A steered drive wheel hangs from this plate in a hospital vehicle; 60 a year. Datum: steering axis, x forward, y left, mm.

- The plate lies on members centred at x −310 and 195. Each has M10 at y ±40 and ±120 and an 8 dowel at y 0.
- Bearing below: spigot 80, ten M5 on 97. The wheel pushes up with 5 kN. Cables coil close above.
- Steering motor posts: spigots 14 at (35.2, −150.1), (158.8, −116.9).
- M8 stops: (±100.3, −23.6). M3 switches: (±120.9, −11.6), (±132.9, −12.8).
- M4: (148, −51.5/−98.5). M5: (40, −87.5/−116.5), (−70/110, 125/145), (−136/−116, 92).
- Moving rails pass at y ±170, and lift tracks at y ±158 from x −211 to −139.
- Lift rollers enter from above at x −186 to −156, y ±28–68.

Five kilonewtons at the axis, between screw rows 505 mm apart, bend the plate with 5,000 × 310 × 195 / 505 = 599 N m. A flat S235 plate 15 mm thick carries that at about 65 MPa across the bearing hole, and it needs no ribs in a low space.

The front part is 328 mm wide, 6 mm inside the rails. Behind x −125 it narrows to 280 mm to pass the lift tracks. A 125 × 160 mm window lets the rollers in. Beside it 120 mm of plate is left, stressed to about 69 MPa, so it should not grow.

The outline is laser cut. The bearing register, post seats and dowel holes are then machined in one set-up, because they set the gear centres. One dowel has a hole and the other a slot, so the steering's zero returns after each refit.

The bearing's screw heads sink 5.5 mm, clear of the cables. The plate is powder coated after machining, with its bores, threads and clamped faces masked. A coat of 0.08 mm would take 0.16 mm off a bore, and the bearing's spigot has only 0.04 mm of play; under the screws it would creep and let them loosen.

The part in CadQuery (millimetres):

```python
"""Drive plate."""

from math import asin, cos, degrees, radians, sin, tan
import cadquery as cq

LEFT, RIGHT = 1, -1
SIDES = (RIGHT, LEFT)
PITCH = {3: 0.5, 4: 0.7, 5: 0.8, 6: 1, 8: 1.25, 10: 1.5, 12: 1.75, 16: 2, 20: 2.5}  # ISO 261, coarse
CLEAR = {3: 3.4, 4: 4.5, 5: 5.5, 6: 6.6, 8: 9, 10: 11, 12: 13.5, 16: 17.5}  # ISO 273, medium
MEMBER_T, MID_MEMBER_X, FRONT_MEMBER_X = 20, 430, 935
WHEELBASE = 750
STEER_M = 3
STEER_Z = 80
STEER_PINION_Z = 30
STEER_STOP = 96
LIMIT_AT = 95.5
RING_D = 80
RING_PCI = 97
RING_N = 10
DRIVE_PLATE_T, DRIVE_PLATE_HALF_W, DRIVE_PLATE_BOLTS = 15, 164, (-120, -40, 40, 120)
PLATE_DOWEL_HOLE = 8.03
STEER_MOTOR_ANGLE = -54
POST_ANGLE = 15
POST_SPAN = 128
POST_SPIGOT = 14
RING_SCREW_SINK = 5.5
STOP_R, STOP_D, LIMIT_R = 103, 13, 107.5  # the limit switches' plungers ride on the rim of a screw head that turns with the wheel, between the stops
COIL_R = (57, 105)
DRIVE_PLUG_AT = (148, -75)
DRIVE_PLUG_SCREWS = 47
RING_CLAMP, RING_CLAMP_AT = (13, 21, 1.5), [(40, 3 - COIL_R[1])]
LIMIT_LEAD_Y = 135
LIMIT_CLAMP, LIMIT_CLAMP_AT = (4, 4, 5), [(x, LIMIT_LEAD_Y) for x in (-70, 110)]  # they hold the far limit switch's lead clear of the drive plate's underside
CROSS_CLAMP_AT = (-126, 92)  # a third, turned across, holds it off the edge of the plate's window


def polar(r, angle, centre=(0, 0)):
    return centre[0] + r * cos(radians(angle)), centre[1] + r * sin(radians(angle))


def circle_of(pcd, count, first=0, centre=(0, 0)):
    return [polar(pcd / 2, first + 360 * k / count, centre) for k in range(count)]


def clamp_ears(clamp, places=((0, 0),)):
    return [(x, y + s * (clamp[0] / 2 + 8)) for x, y in places for s in SIDES]


def tapped(d, depth, points):
    """Blind threads, up from the underside; the tap drill goes three pitches deeper and ends in a point."""
    drill = round(d - PITCH[d] + 0.01, 1)
    drill_depth = depth + 3 * PITCH[d]
    point = drill / 2 / tan(radians(59))
    thread = (
        cq.Workplane("XZ")
        .polyline([
            (0, 0),
            (d / 2, 0),
            (d / 2, depth),
            (drill / 2, depth),
            (drill / 2, drill_depth),
            (0, drill_depth + point),
        ])
        .close()
        .revolve(360, (0, 0, 0), (0, 1, 0))
        .val()
    )
    return cq.Workplane("XY").pushPoints(points).eachpoint(lambda loc: thread.moved(loc), True)


STEER_MOTOR_AT = polar(STEER_M * (STEER_Z + STEER_PINION_Z) / 2, STEER_MOTOR_ANGLE)
POSTS = [polar(s * POST_SPAN / 2, POST_ANGLE, STEER_MOTOR_AT) for s in SIDES]
STOP_SPREAD = 2 * degrees(asin(STOP_D / 2 / STOP_R))
STOP_POSTS = [polar(STOP_R, 90 + s * (STEER_STOP + STOP_SPREAD)) for s in SIDES]
LIMIT_EARS = (14, 26)
LIMIT_SCREWS = [polar(LIMIT_R + x, 90 + s * LIMIT_AT) for s in SIDES for x in LIMIT_EARS]
INNER_RING_BOLTS = circle_of(RING_PCI, RING_N)
DRIVE_PLATE_ENDS = (MID_MEMBER_X - WHEELBASE, FRONT_MEMBER_X + MEMBER_T - WHEELBASE)
PLATE_BOLTS = [(x, y) for x in (DRIVE_PLATE_ENDS[0] + MEMBER_T / 2, DRIVE_PLATE_ENDS[1] - MEMBER_T / 2) for y in DRIVE_PLATE_BOLTS]
PLATE_DOWELS = [(DRIVE_PLATE_ENDS[1] - MEMBER_T / 2, 0), (DRIVE_PLATE_ENDS[0] + MEMBER_T / 2, 0)]  # in a hole and a slot
LIMIT_CLAMP_SCREWS = clamp_ears(LIMIT_CLAMP, LIMIT_CLAMP_AT) + [at[::-1] for at in clamp_ears(LIMIT_CLAMP, [CROSS_CLAMP_AT[::-1]])]
DRIVE_PLUG_HOLES = circle_of(DRIVE_PLUG_SCREWS, 2, 90, DRIVE_PLUG_AT)


def drive_plate_blank():
    back, front = DRIVE_PLATE_ENDS
    half = [(back, 140), (-125, 140), (-100, DRIVE_PLATE_HALF_W), (front, DRIVE_PLATE_HALF_W)]
    x0, x1 = back + 45, -150
    # the front lift rollers go in through it
    window = (
        cq.Workplane("XY", origin=((x0 + x1) / 2, 0, 0))
        .box(x1 - x0, 160, DRIVE_PLATE_T, centered=(True, True, False))
        .edges("|Z")
        .fillet(25)
    )
    return (
        cq.Workplane("XY")
        .polyline([(x, -y) for x, y in half] + half[::-1])
        .close()
        .extrude(DRIVE_PLATE_T)
        .edges("|Z")
        .fillet(8)
        .cut(window)
    )


plate = (
    drive_plate_blank()
    .faces(">Z")
    .workplane(origin=(0, 0, 0))
    .pushPoints([(0, 0)]).hole(RING_D)
    .pushPoints(PLATE_BOLTS).hole(CLEAR[10])
    .pushPoints(POSTS).hole(POST_SPIGOT)
    .pushPoints(INNER_RING_BOLTS).cboreHole(CLEAR[5], 10, RING_SCREW_SINK)
    .pushPoints(DRIVE_PLUG_HOLES).hole(4)
    .pushPoints(clamp_ears(RING_CLAMP, RING_CLAMP_AT) + LIMIT_CLAMP_SCREWS).hole(5)
    .pushPoints(STOP_POSTS).hole(8)
    .pushPoints(PLATE_DOWELS[:1]).hole(PLATE_DOWEL_HOLE)
    # the second of two dowels stands in a short slot that points at the first
    .pushPoints(PLATE_DOWELS[1:]).slot2D(2 + PLATE_DOWEL_HOLE, PLATE_DOWEL_HOLE).cutBlind(-DRIVE_PLATE_T)
    .cut(tapped(3, 8, LIMIT_SCREWS))
)

result = plate
```
